Two arm roots of a quadcopter lie side by side on its floor plate. This part presses them down from above. When one arm is changed, it must stay in place on the other.

Positions are from the frame centre, x toward the tail:

- M3 screws from below at (-35.5, ±10) run on into 6 mm posts that stand on this part.
- M3 screws from below at (-26.5, ±18.5) end in press nuts fitted from above: 4.2 mm hole, 1.9 mm shank, 6.2 mm flange.
- The roots reach from the centre line out to a line from (-39.8, 19.2) to (-29.4, 25.1), and mirrored.
- Circuit boards occupy everything behind x -20.
- Each arm levers up with about 87 N at the outer edge.

Vibration and knocks are constant. 3,000 a year.

One plate across both roots does what two separate ones can't: with one arm's screws out, the other arm's pair still holds it. I rout it from phenolic laminate.

The press nut's shank is 1.9 mm long, so 2 mm sheet takes it whole and keeps it from touching the arm below. Whether that thickness stands the arms' 87 N is to be tested. The nut seats are finish milled to 4.2 mm, since the press fit depends on them.

Round each outer screw the outline is a 4.2 mm radius lobe concentric with the hole. That leaves 2.1 mm of laminate beside the nut seat and keeps the edge at x -22.3, clear of the boards. The outer edge follows the end of the roots, so the arm is held as far out as possible.

The post holes are 3.2 mm, with a 0.3 mm lead-in underneath where the long screws come through.

The model, in OpenSCAD:

```openscad
// Front clamp plate.

$fn = 96;

THIN_T = 2;
M3_HOLE = 3.2;
NUT_HOLE = 4.2;
LEAD_IN = 0.3;
ROOT_INNER = [35.5, 10];   // the two screws of the rear arm; the front arm mirrors them
ROOT_OUTER = [26.5, 18.5];
FRONT_POST = [-ROOT_INNER[0], ROOT_INNER[1]];
FRONT_NUT = [-ROOT_OUTER[0], ROOT_OUTER[1]];
ROOT_BACK = 39.8;
ROOT_FRONT = 30.8;
SHANK_BACK = [ROOT_BACK, 19.2];
ROOT_LOBE = [[20.1, 20.1, 4.2], [ROOT_FRONT, 5.5, 3]];   // of the roots and the clamp plates, concentric with the outer screw
CLAMP_TIP = [29.9, 24.8, 1];
eps = 0.01;

// Each spot and its image across the centre line.
module pair(spot) {
    for (side = [1, -1])
        translate([spot[0], side * spot[1], 0]) children();
}

function flipped(corners, sx = 1, sy = 1) =
    [for (c = corners) [sx * c[0], sy * c[1], c[2]]];

function reversed(list) = [for (i = [len(list) - 1 : -1 : 0]) list[i]];

// The corners of one side, and back along the other.
function whole(half) = concat(half, flipped(reversed(half), sy = -1));

function xy(c) = [c[0], c[1]];
function unit(v) = v / norm(v);

// The arc of radius r that rounds corner p between its neighbours a and b.
function corner_arc(a, p, b, r) =
    let (
        u = unit(a - p),
        v = unit(b - p),
        h = acos(u * v) / 2,
        centre = p + unit(u + v) * r / sin(h),
        from = p + u * r / tan(h) - centre,
        start = atan2(from[1], from[0]),
        sweep = (cross(v, u) > 0 ? 1 : -1) * (180 - 2 * h),
        steps = ceil($fn * abs(sweep) / 360)
    )
    [for (i = [0 : steps])
        let (t = start + sweep * i / steps)
        centre + r * [cos(t), sin(t)]];

// A flat shape from its corners, each rounded to its own radius.
module outline(corners) {
    n = len(corners);
    polygon([
        for (i = [0 : n - 1])
            each corner_arc(xy(corners[(i + n - 1) % n]), xy(corners[i]),
                            xy(corners[(i + 1) % n]), corners[i][2])
    ]);
}

// A through hole with a 90 degree countersink on the underside.
module countersunk_hole() {
    r = M3_HOLE / 2;
    translate([0, 0, -eps]) {
        cylinder(h = THIN_T + 2 * eps, r = r);
        cylinder(h = LEAD_IN + 2 * eps, r1 = r + LEAD_IN + eps, r2 = r - eps);
    }
}

half = concat([[SHANK_BACK[0], SHANK_BACK[1], 2], CLAMP_TIP], ROOT_LOBE);

difference() {
    linear_extrude(THIN_T) outline(flipped(whole(half), sx = -1));
    pair(FRONT_NUT)           // seats of the M3 press nuts
        translate([0, 0, -eps]) cylinder(h = THIN_T + 2 * eps, d = NUT_HOLE);
    pair(FRONT_POST) countersunk_hole();
}
```
